We need the upright plate that closes each end of an inspection vehicle's frame and carries its tow eye. There are two per vehicle, 100 a year.

Take x from the vehicle's middle and z from the floor. A steel deck lies above, with its underside at z = 292. Two 4 mm steel gussets meet the plate's back at x = ±78 to ±82, from z = 140 up to the deck. On the front sit:
- the tow eye, 34 mm wide, from z = 84 to 217, with 9 mm holes at x = 100, z = 170 and 200;
- a small safety scanner with two M4 threads in its back, at x = ±18, z = 150;
- two bumper feet, which press at x = ±48 to ±76, z = 184 to 189.

Towing up a ramp pulls the eye forward with 310 N at z = 89. The depot is damp and dusty.

The plate joins deck and gussets into a stiff nose and passes the towing pull into them. The deck and gussets are steel, so I laser-cut it from 4 mm S235, weld it in and powder coat it with the frame.

It is 270 mm wide and runs from z = 135 to the deck at 292, with its lower corners cut off by 20 mm. The eye pivots on its top end, so the lower screw pulls with about 310 × (217 − 89) / (217 − 170) = 840 N. It sits 18 mm from the gusset's face. Over some 60 mm of width that bends the plate to 840 × 18 / (60 × 4² / 6) = 95 MPa, two fifths of yield.

The tow eye gets two 9 mm holes and the scanner two of 4.5 mm. A window of 120 by 78 mm starts at z = 190, just above the bumper feet, so they bear on solid plate close beside the gussets.

The model, in CadQuery:

```python
"""Nose plate, drawn flat: y is the height from the floor, and z runs from the front face to the back."""

import cadquery as cq

PLATE_T = 4
WHEEL_DECK_Z = 292
NOSE_HALF = 135
NOSE_LOW = 135
TOW_X = 100
TOW_SCREWS_Z = (170, 200)
GUARD_SCREWS = [(-18, 150), (18, 150)]
CLEAR = {2: 2.4, 3: 3.4, 4: 4.5, 5: 5.5, 6: 6.6, 8: 9}


def window(x0, y0, x1, y1, radius=15):
    return (
        cq.Workplane("XY")
        .center((x0 + x1) / 2, (y0 + y1) / 2)
        .rect(abs(x1 - x0), abs(y1 - y0))
        .extrude(PLATE_T)
        .edges("|Z")
        .fillet(radius)
    )


plate = (
    cq.Workplane("XY")
    .center(0, (NOSE_LOW + WHEEL_DECK_Z) / 2)
    .rect(2 * NOSE_HALF, WHEEL_DECK_Z - NOSE_LOW)
    .extrude(PLATE_T)
    .edges("|Z and <Y")
    .chamfer(20)
    .cut(window(-60, 190, 60, 268))
    .faces(">Z")
    .workplane(origin=(0, 0, PLATE_T))
    .pushPoints([(TOW_X, z) for z in TOW_SCREWS_Z])
    .hole(CLEAR[8])
    .pushPoints(GUARD_SCREWS)
    .hole(CLEAR[4])
)

result = plate
```
